- Job: holds the ends of two coolant lines against a rack manifold, so that both face seals stay closed.
- Datum: centre of the manifold face, x to the right and y up, looking out from the manifold with supply on the left.
- Two 316L stubs, at x = -31 and +31, y = 0. Each has a 26 mm pilot that must end level with the manifold face and be fixed for good.
- M5 bolts into the manifold at (-53, -2), (-53, -12.5), (53, 2) and (53, 12.5).
- A key screw at (0, 15.5) needs a 3 mm hole.
- Load: at proof pressure each port pushes the plate off the manifold with 600 N.
- Room: 140 mm wide, 50 mm high.
- Dry indoor air outside; the seals lie inside the pilots.
- 2,000 a year.

The stubs are 316L and must stay put without another seal, so the plate is 316L too and they are welded in. The 26.2 mm holes leave 0.1 mm a side round the pilots.

Thickness comes from bending at the bolts. 600 N acts 22 mm from the bolt line, where 27.2 mm of width is left beside the two holes: 13,200 / (27.2 x 4.5² / 6) = about 145 MPa at 4.5 mm. At 3 mm it would be about 325 MPa, more than 316L bears without yielding.

The outline is 122 mm long, 8 mm beyond the bolt centres, and tapers from 44 mm high in the middle to 38 mm at the ends. That leaves at least 3.9 mm of metal outside every hole. Bolt holes are 5.8 mm, for 0.4 mm of float a side. A flat profile like this is laser-cut, then faced after welding so that plate and pilots share one plane.

The model, in OpenSCAD:

```openscad
// Flange plate. The stubs stand out from z = 0; the top lies on the host.

$fn = 96;

PLATE_L = 122;
PLATE_END_H = 38;
PLATE_MID_H = 44;
PLATE_T = 4.5;
PLATE_R = 5;
CROWN_R = 100;
PORT_PITCH = 62;
BOLT_D = 5.8;
BOLT_Y = 53;
BOLT_Z = [2, 12.5];
KEY_D = 3;
KEY_Z = 15.5;
PORT_D = 26.2;
AXIS_Z = PLATE_MID_H / 2;
PORTS = [for (side = [-1, 1]) [side * PORT_PITCH / 2, 0]];
BOLTS = [for (side = [-1, 1], z = BOLT_Z) [side * BOLT_Y, side * z]];
CROWN_STEPS = 4;  // facets on each half of a crown arc
eps = 0.01;

// Arc tangent to both slopes; side = 1 for the upper edge, -1 for the lower.
function crown(side) =
    let (slope = atan((PLATE_MID_H - PLATE_END_H) / PLATE_L),
         centre = AXIS_Z - CROWN_R / cos(slope))
    [for (i = [-CROWN_STEPS : CROWN_STEPS])
        let (a = i * slope / CROWN_STEPS)
        side * [-CROWN_R * sin(a), centre + CROWN_R * cos(a)]];

module flange_outline() {
    x = PLATE_L / 2;
    y = PLATE_END_H / 2;
    offset(r = PLATE_R)
        offset(delta = -PLATE_R)
            polygon(concat(
                [[x, -y], [x, y]], crown(1),
                [[-x, y], [-x, -y]], crown(-1)
            ));
}

module holes(places, d) {
    for (p = places)
        translate([p[0], p[1], -eps])
            cylinder(d = d, h = PLATE_T + 2 * eps);
}

module plate() {
    difference() {
        linear_extrude(height = PLATE_T)
            flange_outline();
        holes(PORTS, PORT_D);
        holes(BOLTS, BOLT_D);
        holes([[0, KEY_Z]], KEY_D);
    }
}

plate();
```
